This is the axis on which a take-out robot's gripper flips by 90 degrees. It sits fast in the 10.00 mm bore of a 16 mm thick aluminium lever and turns in two bronze bushes with 10.10 mm bores, each 25.9 mm long, one on either side of the lever; the bushes' outer ends are 68 mm apart, and nothing may stick out beyond them. The lever loads it with up to 1,100 N in the middle, and it swings every few seconds for years. One goes into each of 200 robots a year.

One diameter can do both jobs. At 10.03 mm the pin is 0.03 mm over the lever's bore, so it presses in and holds, and 0.07 mm under the bushes, so it turns there. A plain cylinder without steps can be ground in one pass.

For bending I place the supports at the bushes' middles, 21 mm from the centre, which is the pessimistic case: 550 N x 21 mm = 11.6 N m, or 117 MPa. Strength is no problem, but wear is, so I choose 42CrMo4, hardened and ground.

It is 67 mm long, so each end stands 0.5 mm inside the bushes' ends. A pin of 68 mm would be flush with them only while the lever stands exactly in the middle. The lever has 68 - 2 x 25.9 - 16 = 0.2 mm of play between the bushes and takes the pin along, so an end would stick out by up to 0.1 mm, and any error in sawing or pressing would add to that. At 67 mm, 0.5 - 0.1 = 0.4 mm is left for such errors. A slim chamfer at each end, 1 mm long and 0.5 mm deep, leads it through the first bush and into the lever.

The part in OpenSCAD (millimetres):

```openscad
// Wrist pin.

$fn = 96;

PIVOT_D = 10;
CYLINDER_W = 52;
CHEEK_T = 8;

PIN_END = CYLINDER_W / 2 + CHEEK_T - 0.5;  // ends 0.5 inside the bushes' ends, as the lever's play shifts the pin by 0.1
PIN_R = PIVOT_D / 2 + 0.015;
PIN_PROFILE = [
    [0, -PIN_END],
    [PIN_R - 0.5, -PIN_END],
    [PIN_R, 1 - PIN_END],
    [PIN_R, PIN_END - 1],
    [PIN_R - 0.5, PIN_END],
    [0, PIN_END]
];

rotate_extrude()
    polygon(PIN_PROFILE);
```
